- Two coil springs push a robot's drive wheel onto the floor. This part takes their force into the wheel's swing arm.
- Datum: on the flat underside of the arm's tail, 24 mm ahead of its end. The arm is 20 mm thick there, with two M8 threads, 12 mm ahead of and 12 mm behind the datum.
- Springs: 28 mm outside, 22 mm inside, standing on top, 26 mm to the left and right of the datum.
- A fixed upright rod of 16 mm runs inside each spring and on past the part.
- The tail moves 18 mm up and 19 mm down, and shifts about 1.5 mm fore and aft.
- At the bottom the part lands on 25 mm collars on the rods, which end the travel.
- Force: 155 N a spring at rest, 215 N at the top.
- 400 a year.

This is a flat plate with holes, so it is laser-cut from 8 mm S235 and zinc plated; nothing needs machining.

The rods decide the openings. They stand still while the arm swings in an arc, so each passes through a slot 18 mm wide and 22 mm long: 1 mm free at each side, and 3 mm fore and aft against a shift of 1.5 mm. The slot is no longer than the spring's inside diameter, so the coil bears all round, and it is narrower than the 25 mm collar, which can therefore stop the shelf.

The plate is 88 x 48 mm, which leaves 4 mm outside each spring. Two 9 mm holes take the screws from below. The springs push the shelf away from the arm, so it hangs on the screws and bends most across their holes. There 215 N × 26 mm = 5.6 N m over 320 mm³ (30 mm of width is left) is only 17 MPa, so the shelf stays flat under the springs.

The part in CadQuery (millimetres):

```python
"""Spring shelf. z = 0 is its underside, 8 mm below the datum on the arm; x runs across the robot, y fore and aft."""

import cadquery as cq

CLEAR = {3: 3.4, 4: 4.5, 5: 5.5, 6: 6.6, 8: 9, 10: 11, 12: 13.5}
SPRING_X = 26
SHELF = (88, 48)
SHELF_T = 8
SHELF_SCREW = 12
ROD_D = 16

shelf = (
    cq.Workplane("XY")
    .box(*SHELF, SHELF_T, centered=(True, True, False))
    .edges("|Z")
    .fillet(8)
    .faces(">Z")
    .workplane(origin=(0, 0, SHELF_T))
    .rarray(2 * SPRING_X, 1, 2, 1)  # the rods pass with room for the arm's swing
    .slot2D(ROD_D + 6, ROD_D + 2, 90)
    .cutThruAll()
    .faces(">Z")
    .workplane(origin=(0, 0, SHELF_T))
    .rarray(1, 2 * SHELF_SCREW, 1, 2)
    .hole(CLEAR[8])
)

result = shelf
```
